The carrying handle of an underwater vehicle stands on two lugs above a block of soft foam. Each lug has an 8 mm shank that runs down through the foam and through a metal bar buried in it, with a nut underneath. Tightening that nut must not crush the foam.

Design what goes round the shank between the two. Above is a washer, 16 mm outside and 8.4 mm inside; its underside is 14.9 mm over the bar's flat top. The hole in the bar is 9 mm. The foam will be bored to suit your part, which is bonded in. Count on 6 kN of bolt tension and 500 N of lift per lug. Sea water can reach it.

This is a spacer in compression, so a plain piece of tube does the job: 12 mm outside, 1.8 mm wall, sawn to 14.9 mm. The usual tube is 12 × 2, so its 8 mm bore is drilled out to 8.4 mm, which passes the 8 mm shank freely.

The lower end is the tighter one, because the bar's hole is 9 mm. It bears on π/4 × (12² − 9²) = 49 mm², so 6 kN presses with 121 MPa. 6061-T6 yields at 276. At 12 mm the whole end lies under the 16 mm washer, and little foam is lost.

It is anodised against the sea water. The lift itself pulls on the shank and only relieves the sleeve.

The model, in build123d:

```python
"""Lug sleeve."""

from build123d import *

LUG_SEAT = 378
LUG_WASHER_T = 1.6
LIFT_BAR_FLATS = 15
LIFT_BAR_Z = 354
LIFT_SLEEVE_D = 12
LIFT_SLEEVE_WALL = 1.8
LIFT_BAR_TOP = LIFT_BAR_Z + LIFT_BAR_FLATS / 2
bore = LIFT_SLEEVE_D - 2 * LIFT_SLEEVE_WALL
outside = LIFT_SLEEVE_D
start = 0
end = LUG_SEAT - LUG_WASHER_T - LIFT_BAR_TOP

with BuildPart() as piece:
    with BuildSketch(Plane.XY.offset(start)):
        Circle(outside / 2)
        Circle(bore / 2, mode=Mode.SUBTRACT)
    extrude(amount=end - start)

result = piece.part
```
